- Job: joins a swivel castor to the welded steel frame of a machine that is rolled into place and then stands on separate feet.
- Datum: the castor's stem axis, at the top face of its 44 mm flange.
- Castor: stem M12 x 25, pointing up. The wheel trails the stem by 30 mm and may swing to any side.
- Frame: a 40 mm square steel tube with a 2.5 mm wall and outer corners rounded to 4 mm. Its side face is 30 mm from the axis and its underside is level with the datum.
- At two of the four places a floor sheet lies just below the datum, with a 50 mm hole round the axis. The part must close that hole.
- Load: 60 kg on the castor.
- Free height above the datum: 40 mm.
- Indoors, painted with the frame. 80 a year.

The castor hangs beside the tube, so this part is a short bracket in bending. With the wheel swung outward, 589 N acts 30 + 30 = 60 mm from the tube: 35 N m.

A flat square does it, laser cut from 10 mm S235, which welds to the frame without special care. Between its rounded corners, 54 mm of it meet the tube. The section modulus there is 54 x 10² / 6 = 900 mm³, so the stress is 39 MPa against a yield of 235. The tube's rounded corner leaves the lower 4 mm of that edge clear, so the plate is welded along the top and also in the groove below, flush with the underside to leave room for the floor sheet. The two welds lie about 9 mm apart and carry 35 000 / 9 = 3900 N each; with a throat of 2 mm that is 3900 / (54 x 2) = 36 MPa.

The side of 60 mm comes from the layout. With the hole in the middle, one edge just meets the tube 30 mm away and is welded there, and the plate covers the 50 mm opening with 5 mm to spare. The hole is tapped M12 right through, which gives the stem 10 mm of thread and needs no nut. Corners are rounded to 3 mm.

CAD program (build123d, mm):

```python
"""Castor plate."""

from collections import namedtuple
from build123d import *

Room = namedtuple("Room", "x y z")
UP = (0, 0, 1)


def span(middle, width):
    return (middle - width / 2, middle + width / 2)


def size(ends):
    return ends[1] - ends[0]


FOOT_PLATE_W = 60
FOOT_PLATE_T = 10
CUT = Mode.SUBTRACT
BASED = (Align.CENTER, Align.CENTER, Align.MIN)
SKETCH_PLANES = {"x": Plane.YZ, "y": Plane.XZ, "z": Plane.XY}


def along(points, way):
    return Locations(*[Plane(p, z_dir=way).location for p in points])


def round_(d, length, points=((0, 0, 0),), way=UP, mode=Mode.ADD):
    with along(points, way):
        Cylinder(d / 2, length, align=BASED, mode=mode)


def bore(d, depth, points=((0, 0, 0),), way=UP):
    round_(d, depth, points, way, CUT)


def profile(axis, ends, points, mode=Mode.ADD):
    """An outline of (u, v) or (u, v, corner radius) across an axis, extruded between two ends."""
    with BuildSketch() as outline:
        Polygon(*[p[:2] for p in points], align=None)
        for p in points:
            if len(p) > 2 and p[2]:
                fillet(outline.vertices().sort_by_distance(p[:2])[0], p[2])
    plane = SKETCH_PLANES[axis].offset(-ends[1] if axis == "y" else ends[0])
    add(extrude(plane * outline.sketch.face(), size(ends), dir=plane.z_dir, mode=Mode.PRIVATE), mode=mode)


def plate(axis, room, radius=2, mode=Mode.ADD):
    """A rectangle with round corners, as thick as the room is along the axis."""
    u, v = [ends for name, ends in zip("xyz", room) if name != axis]
    profile(axis, getattr(room, axis), [(u[0], v[0], radius), (u[1], v[0], radius), (u[1], v[1], radius), (u[0], v[1], radius)], mode)


side = FOOT_PLATE_W
d = 12

with BuildPart() as square:
    plate("z", Room(span(0, side), span(0, side), (0, FOOT_PLATE_T)), 3)
    bore(d, FOOT_PLATE_T)

result = square.part
```
